Two 2.5 mm laminate plates form the hull of a 27.5 kg drone. Away from the arm sockets they need something that holds them at the right distance and ties them together.

- Distance between the plates' inner faces: 39 mm.
- Each plate has a 3.4 mm hole on the spacer's axis. Most are countersunk from outside for M3 screws.
- At four places the lower screw also holds a 1 mm hatch, and is undone at every service.
- Worst load: 300 N along the axis, the whole 10 kg payload at 3 g on one spacer.
- Leads run close by, so it should be slim and have no sharp edges.
- Outdoor use, some vibration.
- Needed: 400 a year.

Length is the only size that the plates fix: 39 mm. The rest follows from an M3 thread at each end that must survive repeated service, which rules out plastic.

I turn it from 5/16 inch (7.94 mm) 6061-T6 bar, so the outside needs no cut except a 0.5 mm chamfer at each end. That leaves a 6.9 mm face, about as wide as the countersunk head on the other side of the plate, so the laminate is clamped and not dished.

The threads are 9 mm deep, with the drill going 2 mm further for the tap. A 10 mm screw through the plate cannot bottom. Between the two holes 17 mm stays solid.

Stress is no issue: 300 N on 42 mm² at the thread is 7 MPa.

CAD program (CadQuery, mm):

```python
"""Spacer."""

import cadquery as cq

PITCH = {2.5: 0.45, 3: 0.5, 4: 0.7, 5: 0.8, 6: 1}

HULL_GAP = 39
SPACER_D = 7.938
SOCKET_TAP = 9


def tapped(body, face, size, depth):
    """Blind threads, drilled four pitches deeper."""
    return (
        body.faces(face)
        .workplane(origin=(0, 0, 0))
        .cboreHole(size - PITCH[size], size, depth, depth + 4 * PITCH[size])
    )


p = cq.Workplane("XY").circle(SPACER_D / 2).extrude(HULL_GAP).faces("<Z or >Z").edges().chamfer(0.5)
p = tapped(p, "<Z", 3, SOCKET_TAP)
p = tapped(p, ">Z", 3, SOCKET_TAP)

result = p
```
